Between a camera's circuit board and the metal plate that carries it we need a layer that lets the board seat flat and keeps its back off the metal. One per robot, 3,000 a year.

Take the lens axis as datum, x across and z up. Board and plate are both 25 x 24 mm with 1 mm corners, centred at z = 3.5. M2 screws pass through everything at x = ±10.5, z = -6.2 and 6.3. Two lens screws have their heads on the back of the board at x = ±9, z = 0; they are 3.2 mm across and stand out 1.3 mm.

The M2 screws are 8 mm long and must also pass the 1.6 mm board, the 1.5 mm plate and a 1.6 mm nut. The load is only their light clamping. Indoor use.

The lens screws' heads set the least thickness, 1.3 mm, and the M2 screws the most: 8 - 1.6 - 1.5 - 1.6 = 3.3 mm. A 2 mm sheet sits between them, with 0.7 mm over the heads and 1.3 mm of screw showing past the nut.

Acrylic insulates, and a laser cuts it to final shape in one step with no tool to pay for. Lightly clamped over its whole face, it is hardly stressed.

The outline copies the board and plate, 25 x 24 mm with 1 mm corners, so the stack has flush edges. Two 4 mm holes take the lens screws' heads with 0.4 mm all round. They leave 1.5 mm of material to the side edges. The four screw holes are 2.2 mm, the close clearance for M2.

The part in CadQuery (millimetres):

```python
"""Camera spacer."""

import cadquery as cq

T = 1.5  # the metal plate
CLEAR_M2 = 2.2
CAM_W, CAM_H, CAM_R, CAM_MID = 25, 24, 1, 3.5
CARRIER_BACK = -5.3
SPACER_T = 2
CAM_HOLES = [(x, z) for z in (-6.2, 6.3) for x in (-10.5, 10.5)]
LENS_LUGS = 18
LENS_HEAD_ROOM = 4


def camera_face(y):
    """The outline and holes that camera, spacer and carrier share; it faces forward."""
    face = (
        cq.Sketch()
        .push([(0, CAM_MID)])
        .rect(CAM_W, CAM_H)
        .reset()
        .vertices()
        .fillet(CAM_R)
        .reset()
        .push(CAM_HOLES)
        .circle(CLEAR_M2 / 2, mode="s")
        .reset()
    )
    return cq.Workplane("XZ", origin=(0, y, 0)).placeSketch(face)


spacer = (
    camera_face(CARRIER_BACK - T)
    .extrude(SPACER_T)
    .faces("<Y")
    .workplane(origin=(0, 0, 0))
    .rarray(LENS_LUGS, 1, 2, 1)
    .hole(LENS_HEAD_ROOM)
)

result = spacer
```
